A picking robot's gripper bolts to this part, which hangs under a small moving plate and passes vacuum down to the gripper.

- Below: a tool face to ISO 9409-1-31.5-4-M5. That means Ø40, recess Ø20 x 3, four M5 on Ø31.5, and a Ø5 pin hole at 45° between them.
- Above (datum: the plate's underside and central axis): bore Ø12, carrying the vacuum. Two M5 screws come down at x = ±13 and reach 10 mm below the datum. A Ø4 pin at y = 13 reaches 7 mm below it.
- The joint to the plate must hold vacuum. An O-ring 14 x 1.5 is in stock.
- The tool face must lie at least 30 mm below the plate, so that a wide gripper clears the rod ends.
- Air passage 4 mm or more. Payload 3 kg at 14 m/s².
- Dry, 5 to 45 °C. 150 a year.

Everything but the screw and pin holes is round and on one axis, so this is a turned part in 6061, drilled afterwards on both faces.

At the top a spigot Ø11.96 x 3 centres it in the plate's bore. Round the spigot runs an O-ring groove, Ø13.9 to Ø18.1 and 1.15 mm deep, which squeezes the 1.5 mm ring by 0.35 mm. The groove ends inside the two M5 threads, so the screws stay out of the vacuum.

The length is 36 mm. That meets the 30 mm asked for, and it keeps the holes of the two faces apart: the upper M5 holes are about 14 mm deep and the lower ones about 12 mm, almost in line with each other, with 9 mm of metal between.

A Ø6 hole through the middle carries the air into the Ø20 recess. A reamed Ø4 hole at the top and a Ø5 one below fix the gripper's angle.

The model, in CadQuery:

```python
"""Tool flange."""

import math
import cadquery as cq

LEAD_IN = 0.5
PRESS = 0.02
PITCH = {3: 0.5, 4: 0.7, 5: 0.8, 6: 1, 10: 1.5, 12: 1.75}
CORE = {3: 2.5, 4: 3.3, 5: 4.2, 6: 5, 10: 8.5, 12: 10.2}
PLATFORM_BORE = 12
TOOL_D, TOOL_LENGTH, TOOL_PCD, TOOL_RECESS, TOOL_PIN, TOOL_AIR = 40, 36, 31.5, (20, 3), 5, 6
TIE_X, REGISTER_H = 13, 3
ORING_GROOVE = (13.9, 18.1, 1.15)


def polar(r, angle):
    return r * math.cos(math.radians(angle)), r * math.sin(math.radians(angle))


def tan(angle):
    return math.tan(math.radians(angle))


def revolved(*points):
    """Radius and height, revolved about Z."""
    return cq.Workplane("XZ").polyline(points).close().revolve(360, (0, 0), (0, 1))


def drill_depth(d, depth):
    """The full diameter of a tapping drill goes two pitches past the thread."""
    return depth + 2 * PITCH[d]


def tapped(d, depth):
    """The room of a blind tapped hole, from z = 0 down."""
    core, deep = CORE[d] / 2, drill_depth(d, depth)
    return revolved((0, 0), (d / 2, 0), (d / 2, -depth), (core, -depth), (core, -deep), (0, -deep - core / tan(70)))


def reamed(d, depth):
    """The room of a blind dowel hole with its lead-in, from z = 0 down."""
    r, core = d / 2, round(d) / 2 - 0.1
    return revolved((0, 0), (r + LEAD_IN, 0), (r, -LEAD_IN), (r, -depth), (core, -depth), (core, -depth - 1), (0, -depth - 1 - core / tan(70)))


def from_below(hole, angle):
    """A hole of the tool's pitch circle, from the tool face up."""
    return hole.rotate((0, 0, 0), (1, 0, 0), 180).translate((*polar(TOOL_PCD / 2, angle), -TOOL_LENGTH))


def register(bore):
    """Spigot and O-ring groove of a piece that seats on the platform at z = 0, from the bore outward."""
    r, (inner, outer, depth) = PLATFORM_BORE / 2 - 0.02, ORING_GROOVE
    return (bore / 2, REGISTER_H), (r - 0.3, REGISTER_H), (r, REGISTER_H - 0.3), (r, 0), (inner / 2, 0), (inner / 2, -depth), (outer / 2, -depth), (outer / 2, 0)


r, (recess, depth) = TOOL_D / 2, TOOL_RECESS
flange = revolved(*register(TOOL_AIR), (r, 0), (r, LEAD_IN - TOOL_LENGTH), (r - LEAD_IN, -TOOL_LENGTH), (recess / 2 + LEAD_IN, -TOOL_LENGTH), (recess / 2, LEAD_IN - TOOL_LENGTH),
                  (recess / 2, depth - TOOL_LENGTH), (TOOL_AIR / 2, depth - TOOL_LENGTH))
for x in (-TIE_X, TIE_X):
    flange = flange.cut(tapped(5, 12).translate((x, 0, 0)))
flange = flange.cut(reamed(4 - PRESS, 7).translate((0, TIE_X, 0)))
for k in range(4):
    flange = flange.cut(from_below(tapped(5, 10), 90 * k))
flange = flange.cut(from_below(reamed(TOOL_PIN, 6), 45))

result = flange
```
